The body of a wet stone-cutting spindle needs a removable skin against slurry and knocks, which also forms the seat for two water manifolds.

- Spindle body: 200 mm wide, 300 mm long, 200 mm deep; long edges rounded to 4 mm. Datum: the centre of its front face.
- Each long side has four M6 threads, 125 mm either way along the body, 30 and 130 mm behind the front face.
- The front face has six M6 threads, 56 mm either side of the middle, at 0 and ±110 mm along the body. The manifolds' screws pass through the skin into them.
- Nose, hose and fittings are at the two ends, which stay open.
- A small plate of the same metal is welded to one side.
- Every kilogram counts against the robot's payload.
- 40 a year.

Open ends and three covered faces make a U, so it is one sheet with two bends. Aluminium 5052 is light, bends without cracking, welds well for the small plate and stands up to water once anodised. At 40 a year, laser and press brake need no tooling.

The sheet is 3 mm. Its inside width is 200.5 mm, half a millimetre more than the body's, and the inside bend radius of 3 mm clears the body's 4 mm edges. A press brake holds that width to some 0.3 mm either way. At 200 mm inside, a skin could come out 0.3 mm narrower than the body and jam on it before its front seats; at 200.5 mm, the narrowest still has 0.2 mm of play. The flat front is therefore 194.5 mm between the bends, and the side screws draw the sides in.

The sides run 148 mm back from the front face. That takes in the second row of screws at 130 mm, with 18 mm from their centres to the edge, and leaves the rear of the body free. The holes are 6.6 mm, which gives the bends some room for error. The manifolds clamp the front against the body, so the skin itself carries no weight.

The part in CadQuery (millimetres):

```python
"""Spindle box."""

import cadquery as cq

CLEAR = {3: 3.4, 4: 4.5, 6: 6.6, 8: 9, 10: 11, 12: 13.5, 16: 17.5, 20: 22, 24: 26, 32: 32.5}


def grid(us, vs):
    return [(u, v) for u in us for v in vs]


SPINDLE_LENGTH = 300
SPINDLE_FRONT = 255
BOX_SCREWS = grid((-125, 125), (125, 225))
BOX_FLAT = 97.25                              # half the flat front: with its bends 200.5 inside, for a body of 200
BOX_SIDE = 145                                # as deep as the brake folds
MANIFOLD_U = (-56, 56)
MANIFOLD_SCREWS = [(0, -110), (0, 0), (0, 110)]
T = 3                                         # the sheet, and the inside radius of its bends

inside = BOX_FLAT + T
outside = BOX_FLAT + 2 * T
bottom = -T - BOX_SIDE

# the bent sheet, seen from its end
sheet = (
    cq.Workplane("XZ")
    .moveTo(-outside, bottom)
    .lineTo(-outside, -T)
    .tangentArcPoint((2 * T, 2 * T))
    .lineTo(BOX_FLAT, T)
    .tangentArcPoint((2 * T, -2 * T))
    .lineTo(outside, bottom)
    .lineTo(inside, bottom)
    .lineTo(inside, -T)
    .tangentArcPoint((-T, T))
    .lineTo(-BOX_FLAT, 0)
    .tangentArcPoint((-T, -T))
    .lineTo(-inside, bottom)
    .close()
    .extrude(SPINDLE_LENGTH / 2, both=True)
)

manifold_holes = (
    cq.Workplane("XY")
    .workplane(offset=-1)
    .pushPoints([(u, v) for u in MANIFOLD_U for _, v in MANIFOLD_SCREWS])
    .circle(CLEAR[6] / 2)
    .extrude(T + 2)
)

# through both sides
side_holes = (
    cq.Workplane("YZ")
    .pushPoints([(v, z - SPINDLE_FRONT) for v, z in BOX_SCREWS])
    .circle(CLEAR[6] / 2)
    .extrude(outside + 1, both=True)
)

result = sheet.cut(manifold_holes).cut(side_holes)
```
